The last gear of a slow drive has a toothed bronze rim on a separate centre. This part is the centre: it carries the rim and turns the output shaft.

Datum: the rim's middle plane, z = 0.

- Shaft: 48 mm, with a key 14 x 9 x 56 centred on z = 0 and standing 3.5 mm proud. A shaft shoulder at z = 30 and a loose spacer at z = -30, both 55 mm across, locate the part.
- Rim: bore 76 H7, web 12 mm thick (z = -6 to 6). Its side faces are flat and free for a joint out to 108 mm diameter.
- Torque 370 Nm, either way. The teeth also push sideways with 0.9 kN at 63 mm radius.
- The rim must stay true to the shaft and must not creep.
- The finished wheel is lowered through an opening 66 mm wide.
- Runs in gear oil at 10 r/min. 5,000 a year.

Only the rim needs bronze, so the centre is grey iron, sand cast round a core and turned all over. It is 60 mm long to fill the space between shoulder and spacer, and it passes the 66 mm opening.

A 76.04 mm spigot takes the rim with a shrink fit, which centres it. The spigot is turned to js6, 0.0095 mm either way, so in the H7 bore the fit is 0 to 0.05 mm. Bronze grows more than iron, by 76 x 50 x 0.0000075 = 0.03 mm when both are 50 K warmer, so a warm rim can come loose on the spigot. The dowels then keep it true. Beside it a flange, 106 mm across and 12 thick, backs the rim's web against the sideways push one way. The push turns round with the torque, and then the screws hold the web to the flange. It stays inside the 108 mm flat.

The shrink fit isn't trusted with the torque. Six 8.4 mm holes on a 91 mm circle take M8 screws, and three 8 mm holes between them take dowels. The dowel holes are reamed through flange and web together, once the rim is on. The dowels alone would carry 370 / 0.0455 = 8.1 kN, or 54 MPa in shear.

At the key, 15.4 kN presses on 42 x 3.5 mm, which is 105 MPa. Iron takes that in compression. Away from the flange the barrel is 66 mm across, which leaves 4.3 mm at the keyway's corners.

The model, in OpenSCAD:

```openscad
// Wheel hub.

$fn = 180;

HUB_BORE = 48;
HUB_KEY = [14, 3.8];  // DIN 6885 for a 48 bore: wide, depth in hub
HUB_HALF = 30;
HUB_R = 38;
RIM_WEB = 12;
HUB_FLANGE_R = 53;
HUB_FLANGE_T = 12;
RIM_SCREW_R = 45.5;
RIM_SCREW_D = 8.4;
// shrink fit; dowels between the screws: how many, and the first one's angle
RIM_FIT = 0.04;
RIM_PINS = [3, 30];
RIM_PIN_D = 8;
eps = 0.01;

face = RIM_WEB / 2;
back = face + HUB_FLANGE_T;
spigot = HUB_R + RIM_FIT / 2;

module hub_profile() {
    polygon([
        [0, -HUB_HALF],
        [HUB_R - 5, -HUB_HALF],
        [HUB_R - 5, -face - 1],
        [spigot - 1, -face - 1],
        [spigot, -face],
        [spigot, face],
        [HUB_FLANGE_R, face],
        [HUB_FLANGE_R, back],
        [HUB_R - 5, back],
        [HUB_R - 5, HUB_HALF],
        [0, HUB_HALF]
    ]);
}

// Bore with chamfered ends and a keyway on +x
module keyed_bore(d, key, z0, z1, edge = 0.5) {
    rotate_extrude()
        polygon([
            [0, z0 - eps],
            [d / 2 + edge + eps, z0 - eps],
            [d / 2, z0 + edge],
            [d / 2, z1 - edge],
            [d / 2 + edge + eps, z1 + eps],
            [0, z1 + eps]
        ]);
    translate([0, -key[0] / 2, z0 - eps])
        cube([d / 2 + key[1], key[0], z1 - z0 + 2 * eps]);
}

// Holes through the flange, evenly spaced on the screw circle
module flange_holes(d, count, start = 0) {
    for (i = [0 : count - 1])
        rotate([0, 0, start + i * 360 / count])
            translate([RIM_SCREW_R, 0, face - 1])
                cylinder(d = d, h = HUB_FLANGE_T + 2);
}

difference() {
    rotate_extrude() hub_profile();
    keyed_bore(HUB_BORE, HUB_KEY, -HUB_HALF, HUB_HALF);
    flange_holes(RIM_SCREW_D, 6);
    flange_holes(RIM_PIN_D, RIM_PINS[0], RIM_PINS[1]);
}
```
